A forklift carries our palletizing robot by two pockets, one on each flank. Design the pocket itself; 1,200 are needed a year.

The forks are 160 mm wide and 60 mm thick and run horizontally. The pocket is welded along one side to an upright steel plate 350 mm wide. The machine weighs 2,380 kg. Shared by two pockets, doubled for jolts and rounded up, that is 24 kN upward on each.

Two weld-in M16 lifting bosses sit in the pocket's top, on its centre line, 138 mm either side of the middle. Each has a 21.8 mm shank that reaches 20 mm below the top face, and the fork must pass beneath. A hand must also reach inside from above, at the middle. Keep within 260 mm of the plate. The pocket is painted after welding and lives indoors.

Rectangular hollow section already has the shape of a fork pocket, so I saw 350 mm lengths of 220 x 100 x 10 mm in S355. The inside is 200 x 80 mm. Under the lifting bosses 70 mm remains, 10 mm more than the fork.

The bosses reach 10 mm below the top wall, so the fork lifts against them, at the middle of the wall's 200 mm span. On that line the 165 mm hand hole, milled in that wall, and the two 22 mm boss holes leave 350 - 165 - 44 = 141 mm of the length. Treated as a beam fixed at both sides and loaded in the middle, that strip sees 24,000 x 200/8 = 600,000 N·mm. With a section modulus of 141 x 10²/6 = 2,350 mm³, the stress is 255 MPa, under the steel's 355 MPa.

The plate holds only one of those sides. The outer side's half of the load, 12,000 N, returns to the plate through the upper and lower walls, about 6,000 N in each. That adds nothing at the middle of the span, but 6,000 x 200/2 = 600,000 N·mm where the top wall meets the plate side. There the wall has its full 350 mm and a section modulus of 5,833 mm³, so the 1,200,000 N·mm give 206 MPa, which also holds.

The boss holes are 22 mm and are drilled straight on through the lower wall.

The model, in build123d:

```python
"""Fork tube."""

from collections import namedtuple
from math import acos, sin, tan
from build123d import *

Z = Vector(0, 0, 1)
Holes = namedtuple("Holes", "kind spots out d depth")  # kind: tap, tap fine, tap through, tap fine through, cut, drill, blind, sink, ream, seat (a fit with a lead-in) or pocket


def grid(xs, ys, zs):
    return [Vector(x, y, z) for x in xs for y in ys for z in zs]


def both(size):
    return (-size, size)


PITCH = {3: 0.5, 4: 0.7, 5: 0.8, 6: 1, 8: 1.25, 10: 1.5, 12: 1.75, 16: 2, 20: 2.5, 24: 3}
CLEAR = {3: 3.4, 4: 4.5, 5: 5.5, 6: 6.6, 8: 9, 10: 11, 12: 13.5, 16: 17.5, 20: 22}
LEAD_IN = 0.8
FINE_PITCH = 1.5
FORK_TUBE = (350, 220, 100)
FORK_WALL = 10
FORK_PLATE_T = 15
FORK_HOLE = 165
FORK_CORNER = 1.5 * FORK_WALL
FORK_RINGS = grid(both(138), [-FORK_PLATE_T - FORK_TUBE[1] / 2], [FORK_TUBE[2] / 2])
FORK_TUBE_HOLES = [Holes("pocket", [Z * FORK_TUBE[2] / 2], Z, FORK_HOLE, FORK_WALL + 1), Holes("drill", [Vector(p.X, 0, p.Z) for p in FORK_RINGS], Z, CLEAR[20], FORK_TUBE[2])]


def outline(corners):
    """A face through corners (x, y, radius)."""
    spots, runs = [Vector(c[0], c[1]) for c in corners], []
    for k, corner in enumerate(corners):
        here, r = spots[k], corner[2] if len(corner) > 2 else 0
        a, b = (spots[k - 1] - here).normalized(), (spots[(k + 1) % len(spots)] - here).normalized()
        half = acos(max(-1, min(1, a.dot(b)))) / 2
        runs.append([here + a * (r / tan(half)), here + (a + b).normalized() * (r / sin(half) - r), here + b * (r / tan(half))] if r else [here])
    edges = []
    for run, following in zip(runs, runs[1:] + runs[:1]):
        edges += [Edge.make_three_point_arc(*run)] if len(run) > 1 else []
        edges += [Edge.make_line(run[-1], following[0])] if (run[-1] - following[0]).length > 1e-6 else []
    face = Face(Wire(edges))
    return face if face.normal_at().Z > 0 else outline(corners[::-1])


def spun(profile):
    """A body of revolution about z through corners (r, z, radius)."""
    return Solid.revolve(Plane.XZ * outline(profile), 360, Axis.Z)


def pitch_of(kind, d):
    return FINE_PITCH if "fine" in kind else PITCH[d]


def bores(table):
    """The metal that a table of holes takes away."""
    tools = []
    for kind, spots, out, d, depth in table:
        r = d / 2
        if kind in ("tap", "tap fine"):
            core, floor = (d - pitch_of(kind, d)) / 2, -depth - 2 * pitch_of(kind, d)
            profile = [(r, 0), (r, -depth), (core, -depth), (core, floor), (0, floor)]
        elif kind == "seat":
            profile = [(r + LEAD_IN, 0), (r, -LEAD_IN), (r, -depth), (0, -depth)]
        elif kind == "blind":
            profile = [(r, 0), (r, -depth), (0, -depth - 0.3 * d)]
        elif kind == "sink":
            profile = [(d + 0.1, 0), (r, -r - 0.1), (r, -depth), (0, -depth)]
        else:
            profile = [(r, 0), (r, -depth), (0, -depth)]
        tools += [Plane(p, z_dir=out).location * spun([(0, 0), *profile]) for p in spots]
    return tools


with BuildPart() as pocket:
    with BuildSketch(Plane.YZ):
        RectangleRounded(*FORK_TUBE[1:], FORK_CORNER)
        RectangleRounded(FORK_TUBE[1] - 2 * FORK_WALL, FORK_TUBE[2] - 2 * FORK_WALL, FORK_CORNER - FORK_WALL, mode=Mode.SUBTRACT)
    extrude(amount=FORK_TUBE[0] / 2, both=True)
    add(bores(FORK_TUBE_HOLES), mode=Mode.SUBTRACT)

result = pocket.part
```
